A dock for wheeled racks stands on 60 mm square aluminium posts, and under each post this part joins it to a concrete floor with M12 anchors. With the post's axis as origin and +x toward the incoming rack, a steel upright, 40 mm wide and 9.5 thick, stands on this part against the post's face at x = -30, with its middle at y = 15 or -15, and is screwed to the post. A full rack that is pushed home presses the post with up to 500 N toward -x, 305 mm above the floor. The anchors are drilled through the part where it stands, with the post already in place. 320 a year.

With the post in place, every anchor has to lie outside it and leave room for a drill, a washer and a spanner. Four holes at x = -69 and 45, y = ±52 do that: the rear pair lies 29 mm behind the upright, and all four are 22 mm outside the post's sides. The plate is therefore 150 x 140 mm and set 12 mm toward -x, where the upright takes up room.

The push gives 500 N x 0.305 m = 153 N m. It tips the plate over its edge at x = -87, and the two front anchors, 132 mm away, hold it with 0.58 kN each.

S235, 9.53 mm thick, matches the upright that is welded to it. It is laser-cut with its 14 mm holes and 5 mm corners, tumbled, and powder-coated after welding.

CAD program (CadQuery, mm):

```python
"""Post foot."""

import cadquery as cq

CLEAR = {3: 3.4, 4: 4.5, 5: 5.5, 6: 6.6, 8: 9, 10: 11, 12: 14, 16: 18}
FOOT_PLATE = 9.53
POST_FOOT = (150, 140)

result = (
    cq.Workplane("XY", origin=(-12, 0, 0))
    .rect(*POST_FOOT)
    .extrude(FOOT_PLATE)
    .edges("|Z")
    .fillet(5)
    .faces(">Z")
    .workplane()
    .rect(114, 104, forConstruction=True)
    .vertices()
    .hole(CLEAR[12])
)
```
